A 520 g teaching robot needs a removable floor that carries its two ball casters and its line sensor. Measure from the point under the axle's middle, x rearward, in mm. The body above runs from x = -90 to 42 and is 93 wide. Four M3-tapped pillars end 17 above the ground at x = -78.5, y = ±12.8 and x = 23, y = ±17. The casters are 13 tall and take 2.2 mm screws from above at x = -83 and 16, y = ±8.5. The rear ball, pushed up in its cup, must be 1.5 to 2.5 clear of the ground; the front one gets its own packing. Five sensors, each 5.8 x 10.2, look down at x = -69, spaced 16 across, and their board has M3 screws at x = -60, y = ±24. In a nose-first landing the front ball takes the whole weight, 5.1 N. Yearly need: 3,000.

A flat laser-cut sheet covers all of this with no tooling. At 2 mm thick its underside is 15 mm up, which leaves the rear ball 2 mm clear, in the middle of the allowed band. The outline follows the body, 132 × 93 mm, with 1.5 mm corners.

One slot of 9 × 77 mm serves all five sensors, which span 74.2 mm, so their exact places don't matter. It leaves only two 8 mm strips beside it, and I check those. The front ball pushes 4.5 mm ahead of the front pillars, making 5.1 × 4.5 = 23 N mm. The strips have 16 × 2² / 6 = 10.7 mm³, so the stress is about 2 MPa in aluminium 5052-H32.

The M3 holes are 3.4 mm and the caster holes 2.6 mm, so the screws pass freely and bite only in the casters.

The model, in CadQuery:

```python
"""Bottom plate. x and y run from the point under the axle's middle; z = 0 is the plate's underside, 15 above the ground."""

import cadquery as cq

M3_CLEAR = 3.4
TAPPING_CLEAR = 2.4
NOSE_X = -90
TAIL_X = 42
HALF_W = 46.5
PLATE_T = 2
PLATE_R = 1.5
EAR_Y = 8.5
SHIM_T = 2
REAR_BALL_X = 16  # so near the axle that the nose rises 8 degrees before this ball takes weight off the tyres
CASTERS = [(NOSE_X + 7, 0, 0), (REAR_BALL_X, 0, SHIM_T)]
CASTER_SCREWS = [(x, y) for x, _, _ in CASTERS for y in (-EAR_Y, EAR_Y)]
LINE_X = -65
LINE_EYE_X = -4
LINE_HOLES = [(5, y) for y in (-24, 24)]
LINE_WINDOW = (9, 77)
PAN_X = -75
SERVO_OFFSET = 5.5
SERVO_X = PAN_X + SERVO_OFFSET
SERVO_PILLAR_PITCH = (18, 25.6)
SERVO_PILLARS = [(SERVO_X + i * SERVO_PILLAR_PITCH[0] / 2, j * SERVO_PILLAR_PITCH[1] / 2) for i in (-1, 1) for j in (-1, 1)]
BATTERY_X = 23
BATTERY_SCREWS = [(0, y) for y in (-17, 17)]  # the rear pillars, measured from BATTERY_X
BODY_PILLARS = SERVO_PILLARS[:2] + [(BATTERY_X + x, y) for x, y in BATTERY_SCREWS]

window = (
    cq.Workplane("XY", origin=(LINE_X + LINE_EYE_X, 0, 0))
    .rect(*LINE_WINDOW)
    .extrude(PLATE_T)
    .edges("|Z")
    .fillet(1)
)

plate = (
    cq.Workplane("XY", origin=((NOSE_X + TAIL_X) / 2, 0, 0))
    .rect(TAIL_X - NOSE_X, 2 * HALF_W)
    .extrude(PLATE_T)
    .edges("|Z")
    .fillet(PLATE_R)
    .faces(">Z")
    .workplane(origin=(0, 0, PLATE_T))
    .pushPoints(BODY_PILLARS + [(LINE_X + x, y) for x, y in LINE_HOLES])
    .hole(M3_CLEAR)
    .pushPoints(CASTER_SCREWS)
    .hole(TAPPING_CLEAR + 0.2)
    .cut(window)
)

result = plate
```
